The flipper's track pulley needs a hub that turns freely on the flipper while the main wheel beside it drives it. When the flipper is pulled off, the drive must part by itself.

Measure z outward from a plane 0.5 mm clear of the main wheel's clamp face.

- Three 5 mm pins stand out of the wheel to z = 5.5, on a 60 mm circle, 120 degrees apart. They bring up to 18 N m.
- Inside the ring of pins the wheel's own hub ends in a round nose, 44 mm across, that reaches z = 2.5.
- Two ball bearings, 30 × 42 × 7 mm, sit on the flipper's journal, one from z = 12.5 and one from 21.5. Inboard of them the journal carries a circlip.
- The pulley's web seats at z = 9.5, with a 50.2 mm bore and six M4 holes on a 64 mm circle from 30 degrees. Outside the web the room is 76 mm across.

A blow can bring 640 N radially at z = 21.5. Mud and water. 600 a year.

Refitting a flipper means finding the pins blind, so the inner face has six holes where three would do: the pins drop into any alternate three. Each hole is 5.2 mm, 7 deep, and opens to 9 mm as a funnel. Past the funnel about 3.3 mm of pin bears, and 18 N m gives 200 N on each, some 12 MPa. Aluminium 6061-T6 takes that easily.

The hub is turned. A 75 mm flange, 9.5 thick, takes pin holes and M4 threads; a 50 mm sleeve centres the pulley and holds the bearings. The bearings go in from both ends against a 2 mm inner shoulder, in seats 0.02 mm under their size. They lie either side of the pulley's middle, so a blow is shared between them.

The inner bore opens to 45 mm, for the first bearing and the circlip, and clears the wheel's 44 mm nose by 0.5 mm all round. All drilling is from one side, and the hub is black anodised.

The model, in CadQuery:

```python
"""Pulley hub."""

import cadquery as cq

N7 = 0.02  # a bearing's housing is this much smaller than its outer ring
SPROCKET_PCD = 60
DRIVE_PIN_HOLE = (5.2, 7, 9)
PULLEY_BEARING = (30, 42, 7)
PULLEY_HUB_Y, PULLEY_SEAT, PULLEY_PILOT, PULLEY_PCD = 193.5, 203, 50, 64
PULLEY_HUB_OUTSIDE = [(75, PULLEY_SEAT - PULLEY_HUB_Y), (PULLEY_PILOT, 19.5)]
PULLEY_HUB_INSIDE = [(45, 12), (PULLEY_BEARING[1] - N7, 7.5), (39, 2), (PULLEY_BEARING[1] - N7, 7.5)]

edge = 0.4  # chamfer on the corners that stand out

(flange_d, flange), (pilot_d, pilot) = PULLEY_HUB_OUTSIDE
(mouth_d, z1), (seat_d, seat), (lip_d, lip), _ = PULLEY_HUB_INSIDE
flange_r, pilot_r = flange_d / 2, pilot_d / 2
mouth_r, seat_r, lip_r = mouth_d / 2, seat_d / 2, lip_d / 2
z2 = z1 + seat
z3 = z2 + lip
height = flange + pilot

# The half section: up the outside, then down the bore
section = [
    (flange_r - edge, 0),
    (flange_r, edge),
    (flange_r, flange - edge),
    (flange_r - edge, flange),
    (pilot_r, flange),
    (pilot_r, height - edge),
    (pilot_r - edge, height),
    (seat_r + edge, height),
    (seat_r, height - edge),
    (seat_r, z3),
    (lip_r + edge, z3),
    (lip_r, z3 - edge),
    (lip_r, z2 + edge),
    (lip_r + edge, z2),
    (seat_r, z2),
    (seat_r, z1 + edge),
    (seat_r + edge, z1),
    (mouth_r, z1),
    (mouth_r, edge),
    (mouth_r + edge, 0),
]

hub = cq.Workplane("XZ").polyline(section).close().revolve(360, (0, 0, 0), (0, 1, 0))

# the three drive pins drop into every other one of these
d, depth, mouth = DRIVE_PIN_HOLE
hub = (
    hub.faces("<Z")
    .workplane(origin=(0, 0, 0))
    .polarArray(SPROCKET_PCD / 2, 0, 360, 6)
    .cskHole(d, mouth, 90, depth)
)

hub = (
    hub.faces("<Z")
    .workplane(origin=(0, 0, 0))
    .polarArray(PULLEY_PCD / 2, 30, 360, 6)
    .hole(4)
)

result = hub
```
